The head of the delivery robot is a plastic shell whose hollow neck stands on a 4 mm steel plate. Four M4 screws come up through that plate and the neck's 2.5 mm floor, and need something inside the neck to pull on that won't tear out of the plastic.

From the neck's middle the screws are at (±55, ±9) mm. Inside, the neck measures 133.5 x 35.5 mm at its floor, but a 1.5 mm round along the walls leaves 130.5 x 32.5 mm flat. Outside, a 4 mm round leaves it the same flat to stand on. A connector with a body of 61 x 19 mm passes through the middle; its flange lies on this part, with M3 screws at (±40, 0). Once the head is closed, nobody can hold a nut in there.

A slap on the stop button tips the head back with about 20 N m at the neck. We build 2,000 heads a year.

Instead of four loose nuts, one tapped plate spreads the pull over nearly the whole floor of the neck. It is S235, 5 mm thick, laser-cut to 130 x 32 mm with 6 mm corners, so it drops into the neck with a little play. Before the head is closed it is glued to the floor, its threads in line with the floor's holes.

Tipped back, the neck pries on the upper edge of its flat. The lower pair of screws, 25 mm from that edge, takes most of the 20 N m, about 370 N each. In plastic that would soon strip. Here each M4 has 5 mm of steel thread, more than its own diameter.

A slot of 64 x 22 mm lets the connector through with 1.5 mm all round, and leaves 5 mm of steel along each side. Two M3 threads beyond its ends hold the connector, so the plate carries the plug as well as the head.

CAD program (CadQuery, mm):

```python
"""Neck clamp. A tapped plate in the head's neck, which clamps the whole floor of the neck to the neck plate."""

import cadquery as cq

SIDES = (-1, 1)


def corners(x, y, about=(0, 0)):
    return [(about[0] + sx * x, about[1] + sy * y) for sx in SIDES for sy in SIDES]


def pair(x, y=0):
    return [(s * x, y) for s in SIDES]


NECK_W = 140
NECK_L = 42
NECK_Y = -68
NECK_SCREW_X, NECK_PORT, NECK_CLAMP_T = 55, (64, 22), 5
NECK_SCREWS = corners(NECK_SCREW_X, 9, (0, NECK_Y))
PLUG_SCREW_X = 40


def circles(d, places):
    """Cutters for round holes through the plate."""
    return cq.Workplane("XY").pushPoints(places).circle(d / 2).extrude(NECK_CLAMP_T)


result = (
    cq.Workplane("XY")
    .rect(NECK_W - 10, NECK_L - 10)
    .extrude(NECK_CLAMP_T)
    .edges("|Z")
    .fillet(6)
    .cut(cq.Workplane("XY").slot2D(*NECK_PORT).extrude(NECK_CLAMP_T))
    .cut(circles(4, [(x, y - NECK_Y) for x, y in NECK_SCREWS]))
    .cut(circles(3, pair(PLUG_SCREW_X)))
)
```
